At each end of its travel a router's gantry runs into polyurethane buffers, 30 mm across. What meets them is the edge of a 12 mm steel plate, level with the lowest 12 mm of the buffer's face. The rest of the face would bulge over the plate. Design the piece that closes this gap, for buffers at both ends of travel.

Datum: the plate's top face, on the buffer's axis seen from above. The plate is 42 mm long here, from -21 to +21 along the travel, with M5 threads through it at ±11. The buffer's top is 18 mm above the plate. In a fault it pushes with 4.3 kN, of which about 2.7 kN falls above the plate.

A side plate stands 20 mm to the outside; 50 mm is free above. Under the right side plate hangs a switch near each end of travel, 1 to 7 mm above the plate's top face and 18 mm out; the front one's lead comes in to about 16 mm. Two per gantry make 100 a year. Chips and dust settle here.

The buffer needs a flat face over its full height, flush with the plate's edge at both ends. A plain block 42 mm long and 18 mm high gives that: 12 mm of plate and 18 mm of block make up the 30 mm.

It is 25 mm wide, which leaves 7.5 mm to the side plate, 5.5 mm to the switches and about 3.5 mm to the lead. The buffer overhangs it by 2.5 mm each side, where its round face has little area.

Two 5.5 mm holes at ±11 mm take M5 screws down into the plate. If the block slips, each screw carries 2.7 / 2 = 1.35 kN in shear, about 106 MPa on its 12.7 mm² core.

Pressure on the block's end stays in single figures of MPa, so aluminium 6061 is ample. The block is sawn from flat bar, drilled in a jig and anodised.

The part in build123d (millimetres):

```python
"""Striker. Heightens the crossmember's edge to the whole face of a Y buffer."""

from collections import namedtuple
from build123d import *

RIGHT = (1, 0, 0)
REAR = (0, 1, 0)
UP = (0, 0, 1)
DOWN = (0, 0, -1)
ON_BASE = (Align.CENTER, Align.CENTER, Align.MIN)
PITCH = {3: 0.5, 4: 0.7, 5: 0.8, 6: 1, 8: 1.25, 12: 1, 16: 1}  # M12 and M16 are the fine threads of plugs and sockets
TAP_DRILL = {3: 2.5, 4: 3.3, 5: 4.2, 6: 5, 8: 6.8, 16: 15}
CLEAR = {3: 3.4, 4: 4.5, 5: 5.5, 8: 9}
CROSS_END = 21
STRIKER, STRIKER_BOLTS = (25, 2 * CROSS_END, 18), [(0, -11), (0, 11)]


def frame(at, z, x=None):
    """A place with its z axis, and perhaps its x axis, given."""
    return Plane(origin=at, x_dir=x or (RIGHT if not z[0] else UP if z[1] else REAR), z_dir=z).location


Drilled = namedtuple("Drilled", "at along d depth through tapped reamed sink counterbore")


def holes(spots, along, d, depth, through=False, tapped=False, reamed=False, sink=0, counterbore=None):
    """Holes that enter at the spots; a tapped hole's depth is that of its thread."""
    return [Drilled(at, along, d, depth, through, tapped, reamed, sink, counterbore) for at in spots]


def plate_holes(spots, thick, d, **kind):
    """Holes through a plate that lies on z = 0."""
    return holes([(x, y, thick) for x, y in spots], DOWN, d, thick, through=True, **kind)


def drill_depth(hole):
    """A blind thread is drilled three pitches deeper."""
    return hole.depth + (3 * PITCH[hole.d] if hole.tapped and not hole.through else 0)


STRIKER_HOLES = plate_holes(STRIKER_BOLTS, STRIKER[2], CLEAR[5])


def outline(corners):
    """A polygon from (x, y) or (x, y, corner radius)."""
    with BuildSketch() as sketch:
        Polygon(*[c[:2] for c in corners], align=None)
        for x, y, radius in (c for c in corners if len(c) == 3):
            fillet(sketch.vertices().sort_by_distance((x, y, 0))[0], radius)
    return sketch.sketch


def turned(profile, mode=Mode.ADD):
    """Revolves (radius, z) corners about z."""
    revolve(Plane.XZ * outline(profile), Axis.Z, mode=mode)


def drill(pattern):
    """Cuts holes with their countersinks and counterbores; a blind thread or dowel hole keeps its drill's end."""
    cutters = []
    for hole in pattern:
        r = hole.d / 2
        mouth = [(r, 0)]
        if hole.sink:
            mouth = [(hole.sink / 2, 0), (r, hole.sink / 2 - r)]
        if hole.counterbore:
            wide, deep = hole.counterbore
            mouth = [(wide / 2, 0), (wide / 2, deep), (r, deep)]
        end = [(0, hole.depth + (0.6 * r if hole.reamed and not hole.through else 0))]
        if hole.tapped and not hole.through:
            core = TAP_DRILL[hole.d] / 2
            end = [(core, hole.depth), (core, drill_depth(hole)), (0, drill_depth(hole) + 0.6 * core)]
        with BuildPart() as cutter:
            turned([(0, 0), *mouth, (r, hole.depth), *end])
        cutters.append(frame(hole.at, hole.along) * cutter.part)
    add(cutters, mode=Mode.SUBTRACT)


with BuildPart() as part:
    Box(*STRIKER, align=ON_BASE)
    drill(STRIKER_HOLES)

result = part.part
```
